Needed: 2,000 a year of a wheel that takes torque from a low pinion and hands it to another pinion above a fixed boss, inside a greased servo. Zero is the underside of its teeth, z up. The low pinion is 9.6 mm away, with 15 teeth of module 0.3 and shift +0.6 between −0.35 and 2.0. The boss, on this wheel's own axis, is 6.2 mm across and ends at 4.20. The upper pinion has a stub from 4.25 to 6.75 that enters from above: 10 teeth of module 0.4, shift +0.5, turned down to 4.5 mm, with 3.4 mm roots. A 6.9 mm gear stands 9.6 mm away above z = 2.05, and another wheel passes over everything at 7.1. Stall torque is 0.45 N·m, gear losses counted, and speed up to 1,300 rpm.

The teeth lie low and the stub high, with a boss between, so the wheel becomes a hat. Its 49-tooth rim, 14.94 mm across and 1.7 mm thick, stays 0.35 mm under the neighbouring gear. From it rises a 9 mm crown with a 7 mm recess, 4.25 mm deep. That clears the boss by 0.4 mm all round and leaves a 1 mm wall.

The roof is 2.5 mm thick, the full length of the stub, and ends 0.35 mm under the wheel above. Its broached hole copies the stub's teeth, 0.015 mm tight on the flanks only, so 0.45 N·m passes by tooth contact. The hole is countersunk on top, where the stub enters.

Tooth force is 0.45 / 0.00735 = 61 N. I make it of 16MnCr5, turned in two chuckings, broached, hobbed, case-hardened, ground flat and nickel-plated.

The model, in CadQuery:

```python
"""Second wheel."""

from math import acos, cos, pi, radians, sin, tan
import cadquery as cq


class Gear:
    def __init__(self, module, teeth, shift, backlash):
        self.module, self.teeth, self.shift, self.backlash = module, teeth, shift, backlash


PRESSURE_ANGLE, BACKLASH, TOPPING, TOOTH_CHAMFER = 20, 0.02, 0.1, 0.15  # a pinion's tips are topped by a tenth of the module


def gear_pair(module, few, many, shift, backlash=BACKLASH):
    return Gear(module, few, shift, backlash), Gear(module, many, -shift, backlash)


_, SECOND_WHEEL = gear_pair(0.3, 15, 49, 0.6)
SECOND_PINION, _ = gear_pair(0.4, 10, 38, 0.5)


def tip_r(gear):
    return gear.module * (gear.teeth / 2 + 1 + gear.shift - (TOPPING if gear.shift > 0 else 0))


def root_r(gear):
    return gear.module * (gear.teeth / 2 - 1.25 + gear.shift)


FIRST_FACE, SECOND_FACE, THIRD_FACE, OUTPUT_FACE = 1.4, 1.7, 2.3, 4.5
FACE_GAP = 0.35
Z_FIRST, Z_OUTPUT = 25.6, 29.6  # undersides of the wheels
Z_SECOND, Z_THIRD = Z_FIRST + FIRST_FACE + FACE_GAP, Z_OUTPUT + OUTPUT_FACE + FACE_GAP
Z_GEAR_TOP = Z_THIRD + THIRD_FACE
PINION_PROUD = 0.2  # the second pinion stands above the third wheel, whose teeth pass under its bush
Z_SECOND_TOP = Z_GEAR_TOP + PINION_PROUD
HAT_D, HAT_RECESS_D, HAT_ROOF = 9, 7, 2.5  # the second wheel covers the end pin's boss
SECOND_PINION_L = HAT_ROOF + FACE_GAP + THIRD_FACE + PINION_PROUD
HAT_RECESS = Z_SECOND_TOP - SECOND_PINION_L - Z_SECOND
SECOND_STUB_D = 4.5
STUB_PRESS = 0.015
STUB_ROOM = 0.12
STUB_SINK = 0.15
LEAD_IN = 0.2


def polar(radius, angle):
    return radius * cos(angle), radius * sin(angle)


def tooth_outline(gear, tip, thinner=0.0, room=0.0):
    """Involute teeth up to the radius tip, with rounded roots; one tooth points along +x. room raises the roots and crowns the tips."""
    alpha, pitch = radians(PRESSURE_ANGLE), 2 * pi / gear.teeth
    base = gear.module * gear.teeth / 2 * cos(alpha)
    root = root_r(gear) + room
    foot = root + gear.module / 4
    thickness = gear.module * (pi / 2 + 2 * gear.shift * tan(alpha)) - gear.backlash - thinner

    def half(radius):
        roll = acos(min(base / radius, 1))
        return thickness / (gear.module * gear.teeth) + tan(alpha) - alpha - tan(roll) + roll

    start = max(base, foot)
    radii = [start + (tip - start) * share for share in (0, 0.15, 0.4, 0.7, 1)]
    outline = cq.Workplane("XY").moveTo(*polar(foot, -half(start)))
    for turn in (n * pitch for n in range(gear.teeth)):
        if foot < base:
            outline = outline.lineTo(*polar(base, turn - half(base)))
        outline = (
            outline.spline([polar(r, turn - half(r)) for r in radii[1:]], includeCurrent=True)
            .threePointArc(polar(tip + room, turn), polar(tip, turn + half(tip)))
            .spline([polar(r, turn + half(r)) for r in radii[-2::-1]], includeCurrent=True)
        )
        if foot < base:
            outline = outline.lineTo(*polar(foot, turn + half(base)))
        outline = outline.threePointArc(polar(root, turn + pitch / 2), polar(foot, turn + pitch - half(start)))
    return outline.close()


def stub_socket(pinion, stub_d):
    """The toothed hole of a wheel, tight on the flanks of its pinion's shortened teeth."""
    return tooth_outline(pinion, (stub_d + STUB_ROOM) / 2, STUB_PRESS, STUB_ROOM)


def rim_profile(radius, height, edge=TOOTH_CHAMFER):
    return [(radius - edge, 0), (radius, edge), (radius, height - edge), (radius - edge, height)]


SECOND_WHEEL_PROFILE = (rim_profile(tip_r(SECOND_WHEEL), SECOND_FACE) + [(HAT_D / 2, SECOND_FACE)]
                        + rim_profile(HAT_D / 2, HAT_RECESS + HAT_ROOF, LEAD_IN)[2:])


def blank(profile):
    points = [(0, profile[0][1]), *profile, (0, profile[-1][1])]
    return cq.Workplane("XZ").polyline(points).close().revolve(360, (0, 0), (0, 1))


def wheel_part(gear, profile, pinion, stub_d):
    """The pinion goes in from the top, where the toothed hole is countersunk."""
    height = profile[-1][1]
    return (
        blank(profile)
        .intersect(tooth_outline(gear, tip_r(gear) + gear.module / 20).extrude(height))
        .faces(">Z").workplane(origin=(0, 0, height))
        .cskHole(2 * root_r(pinion), stub_d + 2 * STUB_SINK, 90, depth=height)
        .cut(stub_socket(pinion, stub_d).extrude(height))
    )


wheel = wheel_part(SECOND_WHEEL, SECOND_WHEEL_PROFILE, SECOND_PINION, SECOND_STUB_D)
result = wheel.cut(cq.Workplane("XY").circle(HAT_RECESS_D / 2).extrude(HAT_RECESS))
```
